The lid of a boat's control box has to keep out spray and condensation, and it is opened for service. Measured from the box's centre, the seat is a flat ledge whose inner edge is 90 by 230 mm, inside a raised lip of 112.6 by 252.6 mm on which the 2 mm aluminium lid comes to rest 2 mm above the ledge; ten M3 screws pass through at 52 mm to each side, 40 and 118 mm along in both directions, and on the centre line 122 mm along each way. The screws hold in small inserts in plastic, so the seal should ask less than 60 N of each, and 100 are needed a year.

The lid stops at a 2 mm gap, so the seal must be thicker than that and soft enough for small inserts. Closed-cell EPDM sponge, 3 mm thick, is squeezed by a third and does not soak up water.

At that squeeze it takes about 60 kPa. The ring covers some 7,400 mm², so the lid needs 7,400 × 0.06 = 444 N, or 44 N a screw.

It is laser-cut in one piece, so there is no joint to leak. The outline is 112 by 252 mm, which leaves 0.3 mm to the lip all round, and the inner edge follows the ledge. That makes a band 11 mm wide. The 3.4 mm screw holes lie towards its outside, with 5.3 mm of unbroken sponge between each hole and the inside of the box, so water that follows a screw still meets a seal.

CAD program (build123d, mm):

```python
"""Box gasket."""

from build123d import *

GASKET = 3
BOX_L = 100
BOX_W = 240
BOX_RIM = 6
BOX_LEDGE = 5
BOX_LID_SCREWS = [(u, v) for u in (-52, 52) for v in (-118, -40, 40, 118)] + [(0, -122), (0, 122)]
TOP = (Align.CENTER, Align.CENTER, Align.MAX)


def bores(places, d, depth):
    """Holes that go down from each place's own Z."""
    with Locations(*places):
        Cylinder(d / 2, depth, align=TOP, mode=Mode.SUBTRACT)


def box_plan(rim):
    """The box's outline, grown by a rim or shrunk by a ledge."""
    with BuildSketch(mode=Mode.PRIVATE) as plan:
        RectangleRounded(BOX_L + 2 * rim, BOX_W + 2 * rim, max(rim, 2))
    return plan.sketch


with BuildPart() as gasket:
    extrude(box_plan(BOX_RIM), GASKET)
    extrude(box_plan(-BOX_LEDGE), GASKET, mode=Mode.SUBTRACT)
    bores([(u, v, GASKET) for u, v in BOX_LID_SCREWS], 3.4, GASKET)

result = gasket.part
```
